- Last gear of the feed drive in a ball launcher. It turns the rotor's shaft.
- Datum: shaft axis, with z = 0 on top of the shaft's lower bush.
- Shaft: 5.96 mm across from z = 0 up. A cross pin, 2 by 16 mm, is lightly pressed into it at z = 12.7 and must not creep out endways.
- Driving pinion, acetal: 12 teeth, module 0.8, 20°, profile shift +0.3, axis 24 mm away, teeth from z = 7.6 to 13.0. The ratio is 4 to 1.
- The wheel below that pinion turns between z = 3.6 and 7.6 and comes within 4.2 mm of the shaft's axis.
- A fixed deck lies above, at z = 14.5.
- The gear must not drop out of mesh.
- Torque 0.5 N m, 0.8 at a jam, at up to 20 rpm, in both directions.
- Dry, dusty, ungreased if possible. 20,000 a year.

Ratio and centres fix the teeth: 48 of module 0.8, with a shift of −0.3 to match the pinion. At a jam they carry 0.8 / 0.0192 = 42 N on a 4.5 mm face. The pinion is acetal, so I mould this gear in PA6, because unlike plastics wear each other less when dry.

The bore is a light press on the shaft, but the cross pin does the driving. It lies in a slot 2.6 mm deep, open at the top, so the gear slides up over the pin. The slot's closed ends, 16.4 mm apart, also keep the pin in. At 0.8 N m each end of the pin presses with about 73 N, taken at a mean radius of 5.5 mm.

A thin foot, 7.8 mm across, reaches down and ends 0.3 mm above the bush, so the gear cannot sink out of mesh. It is that slim because the wheel beside it passes 4.2 mm from the axis. The web is thinned to 2.2 mm, to cool evenly with the rim.

CAD program (CadQuery, mm):

```python
"""Output gear. Here z = 0 is the underside of its teeth, 8.3 mm above the top of the lower bush.

The heights among the constants are the launcher's own, in which the top of that bush is at 49.
"""

import math
import cadquery as cq

DRAFT = 1
RIB_DRAFT = 0.5
ROTOR_HUB_Z = 94
MODULE = 0.8
WHEEL_TEETH = 48
SHIFT = 0.3
BACKLASH = 0.14
GEAR_FACE = 4
GEAR_STEP = 4.7
GEAR_Z = 43.2
SHAFT_D = 6
SHAFT_PLAY = 0.04
SHAFT_STEP = 49
GEAR_HUB_TOP = 63.2
CROSS_D = 2
CROSS_L = 16
CROSS_Z = (GEAR_HUB_TOP - 1.5, ROTOR_HUB_Z + 2)


def polar(r, angle):
    return (r * math.cos(math.radians(angle)), r * math.sin(math.radians(angle)))


def gear_level(axis):
    """Underside of the wheel on that axis."""
    return GEAR_Z + (3 - axis) * GEAR_STEP


def level(z):
    return cq.Workplane("XY", origin=(0, 0, z))


def cross_slot(grown=0):
    """Room for a cross pin; its closed ends keep the pin in."""
    sketch = cq.Sketch().rect(CROSS_D + 0.06 + 2 * grown, CROSS_L + 0.4 + 2 * grown)
    return sketch.vertices().fillet(grown).reset() if grown else sketch


def teeth(count, shift):
    """Involute teeth of 20 degrees; the first points along +x."""
    pitch, pressure = MODULE * count / 2, math.radians(20)
    base, tip, root = pitch * math.cos(pressure), pitch + MODULE * (1 + shift), pitch - MODULE * (1.25 - shift)
    involute = lambda a: math.tan(a) - a
    at_base = (MODULE * (math.pi / 2 + 2 * shift * math.tan(pressure)) - BACKLASH / 2) / (2 * pitch) + involute(pressure)
    half = lambda r: math.degrees(at_base - involute(math.acos(min(base / r, 1))))
    low = max(base, root + 0.15)
    middle = (low + tip) / 2
    profile = cq.Workplane("XY").moveTo(*polar(root, -half(root)))
    for k in range(count):
        mid = 360 / count * k
        profile = (
            profile.lineTo(*polar(low, mid - half(low)))
            .threePointArc(polar(middle, mid - half(middle)), polar(tip, mid - half(tip)))
            .lineTo(*polar(tip, mid + half(tip)))
            .threePointArc(polar(middle, mid + half(middle)), polar(low, mid + half(low)))
            .lineTo(*polar(root, mid + half(root)))
            .lineTo(*polar(root, mid + 360 / count - half(root)))
        )
    return profile.close()


length = GEAR_HUB_TOP - gear_level(0)
gear = (
    teeth(WHEEL_TEETH, -SHIFT)
    .extrude(GEAR_FACE + 0.5)
    .cut(level(GEAR_FACE + 0.5).circle(16).extrude(-2.3, taper=3))
    .union(level(length).circle(5.5).extrude(-length, taper=-2))
    .union(level(length).placeSketch(cross_slot(1.6)).extrude(1 - length, taper=-DRAFT))
    .cut(level(length).placeSketch(cross_slot()).extrude(CROSS_Z[0] - CROSS_D / 2 - 0.1 - GEAR_HUB_TOP))
    .cut(level(0).circle((SHAFT_D - SHAFT_PLAY - 0.06) / 2).extrude(length))
)

# A foot that ends just above the lower bush, so that the gear cannot slip out of mesh
foot = SHAFT_STEP + 0.3 - gear_level(0)
sleeve = (
    level(0)
    .circle(7.8 / 2)
    .extrude(foot, taper=RIB_DRAFT)
    .cut(level(0).circle((SHAFT_D + 0.05) / 2).extrude(foot, taper=-RIB_DRAFT))
)

result = gear.union(sleeve)
```
